This plate sits under the flat web of a carrier's axle beam and holds a steered wheel's slewing bearing, steering gearmotor and angle encoder in mesh, under a wheel load of up to 11 kN and tooth forces up to 2.2 kN. From the steering axis, with x pointing outward, the bearing's fixed ring has a 168 mm bore, a 217.95 mm outside and eight M8 screws on a 192 mm circle; gearmotor (50 mm spigot, 86 mm flange, four M6 on a 70 mm square) and encoder (32 mm spigot, 64 mm flange, four M4 on a 52 mm square) stand 172.5 mm from the axis at x -140.9 and y ±99.5, reaching up through the beam. Two 20 mm stop posts pass at x -64, y ±141, and the dry hall's fleet needs 120 plates a year.

Gear mesh depends on three centres, and a bent beam can't hold them. A separate flat plate can: it is laser-cut from 9.53 mm S355, and then the ring's seat and both bores are milled in one set-up. Tooth forces between ring and pinion also close within this plate; only the steering torque goes on into the beam.

The ring sits in a recess 218 mm across and 1.5 mm deep, which centres it and leaves 8 mm of plate above. Its eight screws go through 9 mm holes and clamp plate and beam together. Four more M8 threads hold the plate to the beam.

The outline is 244 mm wide round the ring and widens to 300 mm at the tail, where the gearmotor's flange reaches 142.5 mm from the centre line. The sloping step between the two widths passes the stop posts with about 8 mm to spare. A 164 mm opening in the middle keeps the steering axis free.

The part in CadQuery (millimetres):

```python
"""Drive plate. Screwed under the beam. The ring's seat and the two bores are milled in one set-up, so they fix the gears' centres.
The origin is on the floor under the steering axis, 305 below the plate's underside; z points up."""

import math
import cadquery as cq

T10 = 9.53
CLEAR = {3: 3.4, 4: 4.5, 5: 5.5, 6: 6.6, 8: 9, 10: 11, 12: 13.5}  # ISO 273, medium
DRIVE_LOW, DRIVE_W, DRIVE_TAIL, DRIVE_TAIL_W = 305, 244, 190, 300  # the plate that carries ring, steering gear and encoder
DRIVE_SCREWS = ((96, -96), (96, 96), (-160, -22), (-160, 22))
MODULE = 3
RING_TEETH = 92
PINION_TEETH = 23
MESH = MODULE * (RING_TEETH + PINION_TEETH) / 2
PINION_ANGLE, ENCODER_ANGLE = (teeth * 360 / RING_TEETH for teeth in (37, 55))
RING_BORE = 168
RACE_D = 218
INNER_PCD = 192
RING_SEAT = 1.5
STEER_HOLES, STEER_SPIGOT, ENCODER_HOLES, ENCODER_SPIGOT = 70, 50, 52, 32
CORNERS = ((1, -1), (-1, -1), (-1, 1), (1, 1))  # front right, front left, rear left, rear right


def grid(w, h, x=0, y=0):
    return [(x + i * w / 2, y + j * h / 2) for i, j in CORNERS]


def polar(r, angle):
    return r * math.cos(math.radians(angle)), r * math.sin(math.radians(angle))


def circle(d, count, start=0):
    return [polar(d / 2, start + k * 360 / count) for k in range(count)]


PINION, ENCODER = (polar(MESH, a) for a in (PINION_ANGLE, ENCODER_ANGLE))

side, tail = DRIVE_W / 2, DRIVE_TAIL_W / 2
half = [(side, side - 22), (side - 22, side), (-72, side), (-92, tail), (-DRIVE_TAIL, tail)]
plate = (
    cq.Workplane("XY", origin=(0, 0, DRIVE_LOW))
    .polyline(half + [(x, -y) for x, y in half[::-1]])
    .close()
    .extrude(T10)
    .edges("|Z")
    .fillet(8)
    .pushPoints([(0, 0)])
    .circle((RING_BORE - 4) / 2)
    .cutBlind(T10)
    .pushPoints([(0, 0)])
    .circle(RACE_D / 2)
    .cutBlind(RING_SEAT)
    .pushPoints([PINION])
    .circle(STEER_SPIGOT / 2)
    .cutBlind(T10)
    .pushPoints([ENCODER])
    .circle(ENCODER_SPIGOT / 2)
    .cutBlind(T10)
    .pushPoints(circle(INNER_PCD, 8, 22.5))
    .circle(CLEAR[8] / 2)
    .cutBlind(T10)
    .pushPoints(DRIVE_SCREWS)
    .circle(8 / 2)
    .cutBlind(T10)
    .pushPoints(grid(STEER_HOLES, STEER_HOLES, *PINION))
    .circle(6 / 2)
    .cutBlind(T10)
    .pushPoints(grid(ENCODER_HOLES, ENCODER_HOLES, *ENCODER))
    .circle(4 / 2)
    .cutBlind(T10)
)

result = plate
```
